Seal between a servo motor's flat aluminium frame and its plastic power socket. Origin at the socket's centre, x along its long side.
- The socket's base is 26.4x18.4 mm. A foot inside the seal sets the gap to the frame at 1.25 mm.
- Four screws with 2.8 mm shanks pass the gap at x=±10, y=±5.6. Their threads are sealed separately, so they belong outside the sealed area.
- Inside it lie a slot, from x=-3.3 to 6.4 and y=-4.8 to 1.7, and an earth screw with a 6 mm washer at x=-4.7, y=4.2.
- IP65, oil mist, frame up to 111 °C on the worst mounting.
- 20,000 a year.

With a gap of only 1.25 mm and oil about, a solid nitrile rubber ring is the choice. It is 1.5 mm thick, so the gap squeezes it by a sixth. The ring is pressed in a shut mould, which holds its narrow section true. At 111 °C nitrile ages faster; that is accepted for the worst mounting.

The outline follows the socket's base, and the sealing band is 1.5 mm wide along the sides. That leaves the middle free for the foot, the slot and the earth screw.

At each corner the band widens inward into an eye round the screw, with a 2.9 mm hole. The inner edge passes 2.3 mm from the screw's axis, so 0.85 mm of rubber separates the screw from the dry side. Once the four screws pass through the eyes, the gasket can't slip into the slot.

The model, in CadQuery:

```python
"""Power gasket. Nitrile rubber, squeezed by a sixth."""

import cadquery as cq

LEAD_IN = 0.5
SLIP = 0.1
POWER_BASE = (26.4, 18.4, 4)
POWER_INSERTS = (20, 11.2)
POWER_RING_W = 1.5
POWER_RING_T = 1.5
POWER_EYE_D = 4.6
JACK_D = 2.8


def gasket_room():
    """What the power gasket encloses; the jack screws stand in eyes outside it."""
    eyes = (
        cq.Workplane("XY")
        .rarray(POWER_INSERTS[0] + POWER_EYE_D, POWER_INSERTS[1] + POWER_EYE_D, 2, 2)
        .rect(2 * POWER_EYE_D, 2 * POWER_EYE_D)
        .extrude(POWER_RING_T)
        .edges("|Z")
        .fillet(POWER_EYE_D / 2)
    )
    return (
        cq.Workplane("XY")
        .rect(*[size - 2 * POWER_RING_W for size in POWER_BASE[:2]])
        .extrude(POWER_RING_T)
        .cut(eyes)
    )


gasket = (
    cq.Workplane("XY")
    .rect(*POWER_BASE[:2])
    .extrude(POWER_RING_T)
    .edges("|Z")
    .fillet(LEAD_IN)
    .cut(gasket_room())
    .faces(">Z")
    .workplane(origin=(0, 0, 0))
    .rarray(*POWER_INSERTS, 2, 2)
    .hole(JACK_D + SLIP)
)

result = gasket
```
